A spraying drone stands on two tubular skids with a 40 litre tank between them. This part ties the skids together and supports the tank floor.

Positions are measured along the part from its middle:
- The skids' inner faces lie at ±257 mm.
- A clamp on each skid has a round 20 mm bed, from 224 mm outward.
- Locating pegs, 4.85 mm thick, enter from above and below at ±240 mm and reach 3 mm in.
- Two rubber cushions, 60 mm long with 19 mm eyes, are stretched on at ±52 mm.
- The tank can put 400 N on the cushions together. Landings add shocks, so leave a good reserve.
- Sag under 400 N: 1 mm at most.
- Mud, wet stubble, fertiliser and pesticide.
- 4,000 a year.

The beds and cushion eyes call for a round 20 mm bar; material, wall and length remain open. I take a drawn S355 steel tube with a 2 mm wall.

With 200 N on each cushion and support at the clamps' inner edges, the moment is 200 N x 172 mm = 34.4 N m. Over a section modulus of 464 mm³ that is 74 MPa, so a landing at several times the load stays below the 355 MPa yield. The middle sags about 0.7 mm. The same tube in aluminium would sag three times as far and miss the limit.

The tube is sawn to 508 mm, which fills the clamp beds and leaves 3 mm to each skid. One 5 mm hole straight through at each ±240 mm takes both pegs, so the bar can neither turn nor slide. Powder coating protects the outside only: it hardly reaches into the 16 mm bore, and wet fertiliser gets in by the open ends and the peg holes. The bore must therefore be coated with cavity wax from end to end after powder coating, or the tube rusts unseen from within.

The model, in CadQuery:

```python
"""Cross bar."""

import cadquery as cq

HUMP_X = 272
BAR_D = 20
BAR_HALF = 254

BAR_WALL, BAR_PEG = 2, -32
BAR_BORES = [(side * (HUMP_X + BAR_PEG), 0) for side in (1, -1)]

bores = cq.Workplane("XY").pushPoints(BAR_BORES).circle(5 / 2).extrude(BAR_D, both=True)

bar = (
    cq.Workplane("YZ")
    .circle(BAR_D / 2)
    .circle(BAR_D / 2 - BAR_WALL)
    .extrude(BAR_HALF, both=True)
    .cut(bores)
)

result = bar
```
